- The upright plate of a robot's lift carriage. x runs from the middle; z from the base's underside, with the lift down.
- Behind it: four runner blocks, 42 x 69 mm, at x ±80, z 55 and 137, each with M5 threads on a 32 mm square.
- On top, at z 160: a horizontal deck, M5 screws at x ±18 and ±50, 6 mm in front of the blocks.
- In front: two stiffening ribs at x ±80, M5 threads at z 88 and 140.
- Bumpers of 12 mm end the travel at z 26, x ±85, centred 6 mm in front of the blocks.
- Left edge, at x -104: a switch flag, M4 at z 91 and 101.
- Cables pass through below: keep x ±50 free up to z 120.
- Load: 140 N m tipping, from deck to blocks. 40 a year.

With cables passing through the middle, the plate becomes a bridge on two legs. The opening is 108 mm wide and reaches up to z 124. Each leg is 50 mm wide and covers the full width of its blocks.

It is milled from 6061-T6 plate, 12 mm thick. That matches the bumpers' width and leaves 3.5 mm beside the M5 threads in the top edge. Alone, a leg with two 5.5 mm holes across it would carry 70 N m at 70,000 / (39 x 12² / 6) = 75 MPa. It would survive, but it would bend, so the ribs in front have to take most of that moment.

Their screws come from behind, where the blocks lie flat. Counterbores 5.5 mm deep sink the 5 mm heads out of the way and leave 6.5 mm of plate under them. The lower edge stands at z 28, 2 mm above the bumpers.

The model, in CadQuery:

```python
"""Slide plate."""

import cadquery as cq

PITCH = {2: 0.4, 3: 0.5, 4: 0.7, 5: 0.8, 6: 1.0, 8: 1.25}
CLEAR = {2: 2.4, 3: 3.4, 4: 4.5, 5: 5.5, 6: 6.6, 8: 9}  # ISO 273, medium
COUNTERBORE = {4: 8, 5: 10, 6: 11}
RAIL_X = 80
RUNNER_HOLES = 16
RUNNER_Z = (55, 137)
SLIDE_T, SLIDE_X, SLIDE_Z = 12, 104, 28
DECK_Z = 160
DECK_SCREW_X = (-50, -18, 18, 50)
GUSSET_SCREW_Z = (88, 140)
FLAG_Z = 96
FLAG_SCREW_PITCH = 10


def grid(us, vs):
    return [(u, v) for u in us for v in vs]


def both(size, middle=0):
    return middle - size, middle + size


def patch(us, vs):
    """A rectangle between limits, in x and z, which extrudes to -y."""
    return (
        cq.Workplane("XZ")
        .center(sum(us) / 2, sum(vs) / 2)
        .rect(us[1] - us[0], vs[1] - vs[0])
    )


def tapped(body, face, spots, size, depth):
    """A blind thread, drilled three pitches deeper."""
    return (
        body.copyWorkplane(face)
        .pushPoints(spots)
        .hole(size, depth)
        .pushPoints(spots)
        .hole(round(size - PITCH[size], 1), depth + 3 * PITCH[size])
    )


# Spots on the back and on the side are (z, x) and (z, y)
BACK = cq.Workplane("ZX")
TOP = cq.Workplane("XY", origin=(0, 0, DECK_Z))
SIDE = cq.Workplane("ZY", origin=(-SLIDE_X, 0, 0))

RUNNERS = grid(RUNNER_Z, both(RAIL_X))
RUNNER_SCREWS = [s for z, x in RUNNERS for s in grid(both(RUNNER_HOLES, z), both(RUNNER_HOLES, x))]
GUSSET_SCREWS = grid(GUSSET_SCREW_Z, both(RAIL_X))
FLAG_SCREWS = grid(both(FLAG_SCREW_PITCH / 2, FLAG_Z), [-SLIDE_T / 2])

# the harness passes here
window = patch(both(54), (0, DECK_Z - 36)).extrude(SLIDE_T).edges("|Y").fillet(11)

plate = (
    patch(both(SLIDE_X), (SLIDE_Z, DECK_Z))
    .extrude(SLIDE_T)
    .cut(window)
    .copyWorkplane(BACK)
    .pushPoints(RUNNER_SCREWS)
    .hole(CLEAR[5])
    .pushPoints(GUSSET_SCREWS)
    .cboreHole(CLEAR[5], COUNTERBORE[5], 5.5)
)
plate = tapped(plate, TOP, grid(DECK_SCREW_X, [-SLIDE_T / 2]), 5, 10)
plate = tapped(plate, SIDE, FLAG_SCREWS, 4, 9.5)

result = plate
```
